Each rear wheel of a step-climbing robot hangs on a swinging leg, which must serve on the left and the right; twenty a year. Measured in mm aft and up from its pivot, a 15 mm pin in 17 mm bushes, the axle's 40 mm housing sits at (195, -198.5), with four M4 screws on a 48 mm circle. An actuator's 10 mm pin, in 12 mm bushes, is at (163.5, -7.7). Straight above the axle, 18.5 mm to each side, M5 screws pass through at 45 mm to a motor mount, which also has two 4 mm dowels 5 mm off centre, and others hold an outer cheek at 85 and 118 mm. A cable clip needs an M4 thread at (60, -20). The pivot's fork is 22.2 mm wide, less two 1 mm bush flanges. The wheel carries up to 345 N, 80 mm outboard of the leg.

The fork leaves 20.2 mm between the bush flanges, so the leg is a 20 mm plate. Pivot, axle and actuator pin must stay in register, so it is one piece of 6061, milled, with every hole made in the first set-up.

The outline is 56 mm wide at the shin, with bosses of 18 mm radius at the pivot and 16 mm at the actuator's pin. The wheel's offset bends the shin sideways: 345 N x 80 mm over 37 x 20²/6 mm³, at the motor mount's row of screws and dowels, gives 11 MPa. Stiffness matters more than strength.

The thigh can still lose metal. A pocket 40 mm wide and 7.5 mm deep in each face leaves a 5 mm web between full-thickness rims. Here the wheel's offset mostly twists the plate. Were the rims, 6 mm wide at their narrowest and 46 mm apart, to carry it alone, each would take 345 N x 80 mm / 46 mm = 600 N. Over the pocket's 93 mm that bends them by 600 N x 93 mm / 2 over 6 x 20²/6 mm³, or 70 MPa, where 6061-T6 yields at about 240 MPa. Each rim gives by 600 N x (93 mm)³ over 12 x 69 000 N/mm² x 6 x 20³/12 mm⁴, or 0.15 mm, one inward and one outward. Over 46 mm that adds less than 0.4 degrees to the wheel's lean, so the pocket can stay. Pockets and seat lead-ins are the same on both faces, so the plate can be turned over for the other side. Outline and pockets have 0.3 mm chamfers for the fitter's hands.

The part in FreeCAD (millimetres):

```python
"""Rear leg. Its pivot is the origin and one face lies on z = 0; aft and up are turned 138 degrees clockwise, so that the leg lies along x."""

import math
import FreeCAD as App
import Part
from FreeCAD import Vector

WHEEL_R = 101.5
WHEELBASE = 500
PIVOT_Z = 300  # height of the rocker axis and of the leg pivots
LEG_PIVOT_Y = 55  # leg pivots before and behind the rocker axis
REAR_RAKE = 0  # the shin's angle from upright
REAR_LIFT = ((46, 62), 22, 186)
LEG_T = 20
LEG_W = 56
GUARD_SCREWS = (85, 118)
GUARD_SCREW_Y = 18.5
MOUNT_FROM = 40
MOUNT_T = 10
MOUNT_DOWEL_Y = 5
MOUNT_MID = MOUNT_FROM + MOUNT_T / 2
HOUSING_D = 39.96
HOUSING_PCD = 48
LEG_HUB_R, HORN_R = 18, 16  # the horn, the boss round the actuator's pin, takes its fork, and meets a rubber buffer on the frame when the leg and the rocker that carries it both swing up
REAR_LAY = 138  # the leg's direction; it is drawn lying along its plate
POCKET_W, POCKET_DEPTH, POCKET_R = 40, 7.5, 7
REAR_KNEE = ((86, 25), (138, 22))  # inside and outside of the knee: distance up the shin, radius
REAR_POCKET = ((168, -59), (80, -28))  # ends, from the pivot
REAR_LEG_CLIP = (60, -20)
LEG_BUSH = (15, 17, 9, 23)
LINK_BUSH = (10, 12, 9, 18)
CLEARANCE = {3: 3.4, 4: 4.5, 5: 5.5, 6: 6.6, 8: 9}  # ISO 273, medium
LEAD_IN = 0.5
EDGE_BREAK = 0.3  # on milled edges that a hand meets


def sin(degrees):
    return math.sin(math.radians(degrees))


def cos(degrees):
    return math.cos(math.radians(degrees))


def ring_of(count, diameter, first=0):
    """Points evenly spaced on a circle."""
    return [(diameter / 2 * cos(first + 360 * k / count), diameter / 2 * sin(first + 360 * k / count)) for k in range(count)]


def belt(circles):
    """A flat face whose edge runs anticlockwise round circles (x, y, radius), on their tangents; a negative radius is an inside corner."""
    onward_circles = circles[1:] + circles[:1]
    runs = []
    for (x0, y0, r0), (x1, y1, r1) in zip(circles, onward_circles):
        way = Vector(x1 - x0, y1 - y0, 0)
        angle = math.degrees(math.atan2(way.y, way.x) - math.acos((r0 - r1) / way.Length))
        out = Vector(cos(angle), sin(angle), 0)
        runs.append((angle, Vector(x0, y0, 0) + out * r0, Vector(x1, y1, 0) + out * r1))
    edges = []
    for (x, y, r), (angle, start, end), (next_angle, onward, _) in zip(onward_circles, runs, runs[1:] + runs[:1]):
        turn = (next_angle - angle) % 360
        if r < 0:
            turn -= 360
        middle = angle + turn / 2
        edges.append(Part.LineSegment(start, end).toShape())
        edges.append(Part.Arc(end, Vector(x + r * cos(middle), y + r * sin(middle), 0), onward).toShape())
    return Part.Face(Part.Wire(edges))


HOUSING_SCREWS = ring_of(4, HOUSING_PCD)
HOUSING_SEAT = round(HOUSING_D)
MOUNT_SCREWS = [(MOUNT_MID, side * GUARD_SCREW_Y) for side in (-1, 1)]
MOUNT_DOWELS = [(MOUNT_MID, side * MOUNT_DOWEL_Y) for side in (-1, 1)]
RAIL_SCREWS = [(s, side * GUARD_SCREW_Y) for s in GUARD_SCREWS for side in (-1, 1)]
DOWEL = (4, 16, 6)


def on_shin(points):
    """From the shin's own plane: origin on the axle, x up the shin, y toward the bow."""
    x, y = WHEELBASE / 2 - LEG_PIVOT_Y, WHEEL_R - PIVOT_Z
    return [(x + s * sin(REAR_RAKE) - t * cos(REAR_RAKE), y + s * cos(REAR_RAKE) + t * sin(REAR_RAKE)) for s, t in points]


def horn():
    """The actuator's pin on the leg."""
    (y, z), dip, length = REAR_LIFT
    return y + length * cos(dip) - LEG_PIVOT_Y, z - length * sin(dip)


def leg_outline():
    (inside_s, inside_r), (outside_s, outside_r) = REAR_KNEE
    axle, inside, outside = on_shin([(0, 0), (inside_s, LEG_W / 2 + inside_r), (outside_s, -(LEG_W / 2 - outside_r))])
    axle, inside, outside, hub, boss = (*axle, LEG_W / 2), (*inside, -inside_r), (*outside, outside_r), (0, 0, LEG_HUB_R), (*horn(), HORN_R)
    return belt([axle, outside, (199, -16, -20), boss, (131, 2, -16), hub, inside])


def leg_pocket():
    start, end = (Vector(x, y, 0) for x, y in REAR_POCKET)
    along = (end - start).normalize()
    across = Vector(-along.y, along.x, 0) * (POCKET_W / 2 - POCKET_R)
    start, end = start + along * POCKET_R, end - along * POCKET_R
    return belt([(p.x, p.y, POCKET_R) for p in (start - across, end - across, end + across, start + across)])


def leg_holes():
    """Diameter and centres of the through holes, by what they take."""
    return {"housing seat": (HOUSING_SEAT, on_shin([(0, 0)])), "pivot bush seat": (LEG_BUSH[1], [(0, 0)]), "link bush seat": (LINK_BUSH[1], [horn()]),
            "dowel seat": (DOWEL[0] + 0.03, on_shin(MOUNT_DOWELS)), "mount screws": (CLEARANCE[5], on_shin(MOUNT_SCREWS)),
            "M4": (4, on_shin(HOUSING_SCREWS) + [REAR_LEG_CLIP]), "M5": (5, on_shin(RAIL_SCREWS))}


plate, pocket = leg_outline().extrude(Vector(0, 0, LEG_T)), leg_pocket()
for floor in (0, LEG_T - POCKET_DEPTH):
    plate = plate.cut(pocket.translated(Vector(0, 0, floor)).extrude(Vector(0, 0, POCKET_DEPTH)))
rims = [e for e in plate.Edges if min(abs(e.CenterOfMass.z), abs(e.CenterOfMass.z - LEG_T)) < 1e-4]
plate = plate.makeChamfer(EDGE_BREAK, rims)  # outline and pocket

# Through holes; the seats have a lead-in on both faces
for name, (diameter, centres) in leg_holes().items():
    r = diameter / 2
    for x, y in centres:
        plate = plate.cut(Part.makeCylinder(r, LEG_T, Vector(x, y, 0)))
        if name.endswith("seat"):
            plate = plate.cut(Part.makeCone(r + LEAD_IN, r, LEAD_IN, Vector(x, y, 0)))
            plate = plate.cut(Part.makeCone(r, r + LEAD_IN, LEAD_IN, Vector(x, y, LEG_T - LEAD_IN)))

# From the side view to the leg's own frame
result = plate.rotated(Vector(0, 0, 0), Vector(0, 0, 1), -REAR_LAY)
Part.show(result)
```
